A thin steel tube carries adhesive down the front of a dispensing head. Two supports steady it, one from a post on the right, the other from a post on the left. One design should serve both. Measure from the tube's axis, y rearward.

- Post: 3 mm round rod, 15 to the side, at y −8.5. Height on the post is set at assembly. The other post stands 15 to the opposite side and must stay clear.
- The tube is gripped by a fitting with an 8 mm spigot, 7 long. Its flange has two screw holes for M2 at x ±4, y −8.
- The head's nose lies behind, with its face at y 7.5.
- The supports sit 21 mm apart in height, and each fitting stands 12 mm above its support.
- Load: about 10 N in a crash stop.
- Four per machine, 100 a year.

To serve left and right, the part must work when turned over. So everything in it is either cut right through or placed at mid-thickness. It is milled from 6061 flat bar, tumbled and anodised black.

Thickness is limited: 21 mm of pitch less 12 mm of fitting leaves 9 mm. At 8 mm the spigot is fully housed and 1 mm of air remains.

An 8.1 mm bore takes the spigot, with a wall of 2.4 mm at the back, where the edge lies 1 mm from the nose. The M2 threads go right through, so the fitting can be screwed on from either face.

An arm 10 mm wide reaches to the post, which slides in a 3.1 mm hole. An M3 set screw from the front, at mid-thickness, clamps it at any height. On the other side the body ends at 7 mm, well short of the second post.

The part in CadQuery (millimetres):

```python
"""Tube holder. Built about the feed tube; turned over for the left post."""

import cadquery as cq

FEED_Y = -24.5
POST_X = 15
POST_Y = -33
HOLDER_T = 8
FITTING_BOLTS = [(-4, -8), (4, -8)]

y, t = POST_Y - FEED_Y, HOLDER_T
holder = (
    cq.Workplane("XY")
    .workplane(offset=-t / 2)
    .polyline([(-7, y - 5), (POST_X + 5, y - 5), (POST_X + 5, y + 5), (7, y + 5), (7, 6.5), (-7, 6.5)])
    .close()
    .extrude(t)
)
holder = holder.edges("|Z and (<Y or >X)").fillet(3)
holder = holder.edges(cq.selectors.NearestToPointSelector((7, y + 5, 0))).fillet(3.5)
holder = holder.edges("|Z and >Y").fillet(5)

holder = (
    holder.faces(">Z")
    .workplane(origin=(0, 0, 0))
    .hole(8.1)
    .pushPoints([(POST_X, y)])
    .hole(3.1)
    .pushPoints(FITTING_BOLTS)
    .hole(2)
)
holder = holder.cut(cq.Workplane("XZ", origin=(POST_X, y - 5, 0)).circle(3 / 2).extrude(-5))

result = holder
```
